The robot's gripper rolls about its own long axis. Design the spindle that carries it.

Set the datum at the palm's flat back face, and measure backward. Two 6902 bearings (15 x 28 x 7 mm) lie 5 to 12 and 19 to 26 mm behind it, in a housing that ends at 5 mm. A washer with a central M5 screw will clamp them from the rear. The palm has three M3 threads 13.5 mm from the axis: above, left and right. Below there is a joint in the palm. A cover passes 17.5 mm above the axis. A worm bearing in the palm ends at this face in a shim, 15 mm inside and 18.9 mm outside, and pushes back with up to 1,420 N; the worm's end turns inside it.

The gripper with 5 kg bends the spindle with 12 Nm. The roll motor's torque doesn't pass through it. One a year.

With only 26 mm from the palm to the back of the rear bearing, the spindle is a short stub with a flange. I turn it in one piece from 42CrMo4 steel. At the 15 mm journal, 12 Nm gives 36 MPa. Steel is chosen for the thin flange, whose countersunk screws also hold the worm's thrust, about 710 N on each of the two at the sides, on top of the bending.

The flange is 4 mm thick and 34.8 mm across, just under the cover. Its three M3 screws go in from behind, countersunk, because the housing's face is only 1 mm away. That gap is a collar of 18.6 mm, which touches only the front bearing's inner ring.

The flange's front face closes the palm and takes the shim's thrust. A recess 15 mm across and 1 mm deep keeps it off the turning worm. At the rear the journal ends 0.04 mm short of the bearing's face, so the washer presses on the ring and takes up the bearings' play before it meets the spindle. No fixed length does that for every pair of bearings: each may be up to 0.12 mm narrower than 7 mm, and a journal of 20.96 mm, which suits full width, would then stand up to 0.20 mm proud and leave the rings loose. So I have the journal's end turned last, once the bearings are in their housing: to 0.04 mm less than the length measured over both inner rings, with the rings pushed together so that their play isn't measured too. The program shows it at 20.96 mm, for bearings of full width.

The part in CadQuery (millimetres):

```python
"""Tool spindle. Its axis is z, which points forward; the palm's back face lies at z = 71, and x points up."""

import math
import cadquery as cq

PITCH = {2.5: 0.45, 3: 0.5, 4: 0.7, 5: 0.8, 6: 1.0, 8: 1.25}  # ISO metric coarse
CLEARANCE = {2.5: 2.9, 3: 3.4, 4: 4.5, 5: 5.5, 6: 6.6, 8: 9.0}
SUNK_HEAD = 2.24  # ISO 10642, times the thread
BEARINGS = {"3000": (10, 26, 12), "71800": (10, 19, 5), "6801": (12, 21, 5), "71801": (12, 21, 5), "6001": (12, 28, 8), "6902": (15, 28, 7), "3202": (15, 35, 15.9),
            "7904": (20, 37, 9), "6805": (25, 37, 7), "71905": (25, 42, 9), "6008": (40, 68, 15), "6709": (45, 55, 6), "6810": (50, 65, 7)}
LEAD_IN = 0.5
FORK_BASE_F = (44, 60)
SUN_T = 6
PALM_F = 99
DRUM_R = 28
PALM_END_SCREWS = [(13.5, 0), (0, -13.5), (0, 13.5)]


def turned(*corners):
    """Revolves a half section (r, z) about z."""
    return cq.Workplane("XZ").polyline(corners).close().revolve(360, (0, 0), (0, 1))


def drill_point(d):
    return d / 2 / math.tan(math.radians(59))


def tapped(size, z, depth):
    """A blind tapped hole that runs forward from z, with its tap drill."""
    d = size - PITCH[size]
    drilled = z + depth + 2 * PITCH[size]
    return turned((0, z), (size / 2, z), (size / 2, z + depth), (d / 2, z + depth), (d / 2, drilled), (0, drilled + drill_point(d)))


TOOL_SEATS = (FORK_BASE_F[0] + 1, FORK_BASE_F[1] + SUN_T)  # the outer faces of the two bearings
PALM_BACK = PALM_F - DRUM_R
SPINDLE_END = TOOL_SEATS[0] + 0.04  # for bearings of full width; the journal's end is turned last, to 0.04 less than the real inner rings measure when pushed together in the housing, so that the washer takes up their play

r = BEARINGS["6902"][0] / 2
spindle = turned((0, SPINDLE_END), (r - LEAD_IN, SPINDLE_END), (r, SPINDLE_END + LEAD_IN), (r, TOOL_SEATS[1]), (r + 1.8, TOOL_SEATS[1]), (r + 1.8, PALM_BACK - 4), (17.4, PALM_BACK - 4), (17.4, PALM_BACK), (7.5, PALM_BACK), (7.5, PALM_BACK - 1), (0, PALM_BACK - 1))
spindle = spindle.cut(tapped(5, SPINDLE_END, 11))
spindle = (
    spindle.copyWorkplane(cq.Workplane(cq.Plane((0, 0, PALM_BACK - 4), (1, 0, 0), (0, 0, -1))))
    .pushPoints(PALM_END_SCREWS)
    .cskHole(CLEARANCE[3], SUNK_HEAD * 3, 90)
)

result = spindle
```
